The tail rotor of a small aircraft tilts 30° each way about the line of its arm. This is the fixed axle. All distances run outward from the arm's end.

The arm is a tube with an 8 mm square bore. An M3 screw crosses it horizontally, 23 mm inside the end. Two ball bearings, 4 x 8 x 3 mm, occupy 3 to 6 mm and 11 to 14 mm, with a spacer between their inner rings, which are 5.2 mm across. The turning housing begins at 1.5 mm. Past the bearings it leaves a space 6.8 mm across and 3 mm deep.

The rotor lifts with 7 N at 47.5 mm. Fast tilting adds up to 0.52 N m of bending. Crashes will add more. Ten a year, used dry.

Bending at the bearings' shoulder decides the material: 7 × 44.5 + 520 = 830 N mm on a 4 mm journal is 133 MPa at a sharp step, before any crash. 42CrMo4 leaves a wide margin there.

It is turned, and the inner end is then milled to a 7.8 mm square, 28 mm long. The square keeps the spindle from turning in the tube, and 0.1 mm a side leaves room for epoxy. A 3.4 mm cross hole takes the arm's screw. A 1 mm flange rests on the tube's end and stays 0.5 mm off the housing.

The 5.2 mm shoulder touches only the first inner ring. The 3.99 mm journal ends 0.5 mm short of the outer bearing's face, so an M2.5 end screw clamps rings and spacer, not the spindle. Its thread stops well before the shoulder, where the bending is greatest. The zinc coat is masked where it would spoil the fit.

The part in CadQuery (millimetres):

```python
"""Tilt spindle. z = 0 on the tube's end."""

import cadquery as cq

M3_CLEAR = 3.4
TUBE = 10
TAIL_TIP = 329
EDGE = 0.3  # lead-in chamfers
PIVOT_BORE = 4
PIVOT_W = 3
PIVOT_SPAN = 5
PIVOT_INNER_D = 5.2
SPINDLE_SQUARE, SPINDLE_L, SPINDLE_FLANGE = 7.8, 28, 1  # the square end is bedded in the tube with epoxy
SPINDLE_PLAY, SPINDLE_TAP, SPINDLE_SCREW_D, SPINDLE_CORE_D = 0.01, 6.5, 2.5, 2.05
CROSS_SCREW_R = 306
GRIP_R = TAIL_TIP + 1.5
GRIP_MOUTH = 1.5
JOURNAL_Z = GRIP_R + GRIP_MOUTH - TAIL_TIP
JOURNAL_END = JOURNAL_Z + 2 * PIVOT_W + PIVOT_SPAN - 0.5  # short of the bearing's face, so the screw clamps the inner rings
SPINDLE_NOSE = (TUBE - SPINDLE_SQUARE) / 2 + EDGE  # a cone that leads in the square's corners and flats

square = cq.Workplane("XY").rect(SPINDLE_SQUARE, SPINDLE_SQUARE).extrude(-SPINDLE_L)
cross_screw = (
    cq.Workplane("YZ", origin=(0, 0, CROSS_SCREW_R - TAIL_TIP))
    .circle(M3_CLEAR / 2)
    .extrude(TUBE, both=True)
)

spindle = (
    cq.Workplane("XY")
    .circle(TUBE / 2)
    .extrude(-SPINDLE_L)
    .faces("<Z")
    .edges()
    .chamfer(SPINDLE_NOSE)
    .intersect(square)
    .union(cq.Workplane("XY").circle(TUBE / 2).extrude(SPINDLE_FLANGE))
    .union(cq.Workplane("XY").circle(PIVOT_INNER_D / 2).extrude(JOURNAL_Z))
    .union(cq.Workplane("XY").circle((PIVOT_BORE - SPINDLE_PLAY) / 2).extrude(JOURNAL_END))
    .faces(">Z")
    .edges()
    .chamfer(EDGE)
    .faces(">Z")
    .workplane(origin=(0, 0, JOURNAL_END))
    .hole(SPINDLE_SCREW_D, SPINDLE_TAP)  # M2.5
    .faces(">Z")
    .workplane(origin=(0, 0, JOURNAL_END))
    .hole(SPINDLE_CORE_D, SPINDLE_TAP + 1.2)
    .cut(cross_screw)
)

result = spindle
```
